- A spacer along each side of a carriage. It joins a lower saddle to the deck above and lifts the deck over a fixed cover.
- The saddle's top and the deck's seat are parallel, 26.5 mm apart and 1,100 mm long.
- Sideways room: 26 mm, from the cover's edge to the deck's edge. The cover stands still while the carriage moves, so keep at least 4 mm from it.
- M8 screws pass from deck to saddle at -515, -205, -120, -15, 90, 200 and 515 mm from mid-length.
- Two 10 mm dowels, 50 mm long, stay in this part at ±350 mm. The one at -350 carries up to 6.7 kN along the track; the other meets slots and only lines up.
- Two welding arms stand on the deck, so it must not rock.
- Dusty; 80 a year.

A solid bar does the job: 20 mm wide, flush with the deck's edge, which leaves 6 mm to the cover. I saw it from bright S235 flat bar and grind both seats to 26.5 mm. The two for one carriage are ground together, because a difference in height would twist the deck.

The M8 screws only clamp, so their holes are 9 mm. The thrust goes through one dowel: 6.7 kN over 78.5 mm² is 85 MPa in shear. The pins are unhardened, to ISO 2338; such steel yields in shear at about 0.58 × 240 = 140 MPa, so they hold. Both dowels are pressed into holes reamed 0.03 mm under size, so they stay here when the deck is lifted off. The 20 mm width leaves 5 mm of steel on each side of them.

Holes are drilled and reamed in a jig to match saddle and deck. The seats stay free of paint.

The model, in CadQuery:

```python
"""Riser."""

import cadquery as cq

BEAM_H = 120
BLOCK_H = 48
DECK_L = 1100
DECK_T = 20
DECK_Z = 225
SADDLE_Z = BEAM_H + BLOCK_H
SADDLE_T = 12
RISER_W = 20
DECK_SCREW_X = (-515, -205, -120, -15, 90, 200, 515)
DECK_DOWEL_X = (-350, 350)
DECK_DOWEL = (10, 50)
SEAT_DEPTH = 1.5
DOWEL_FIT = 0.03
M8_CLEAR = 9

RISER_H = DECK_Z - DECK_T + SEAT_DEPTH - SADDLE_Z - SADDLE_T

# lifts the deck over the cover
bar = (
    cq.Workplane("XY")
    .box(DECK_L, RISER_W, RISER_H, centered=(True, True, False))
    .faces(">Z")
    .workplane(origin=(0, 0, RISER_H))
    .pushPoints([(x, 0) for x in DECK_SCREW_X])
    .hole(M8_CLEAR)
    .pushPoints([(x, 0) for x in DECK_DOWEL_X])
    .hole(DECK_DOWEL[0] - DOWEL_FIT)
)

result = bar
```
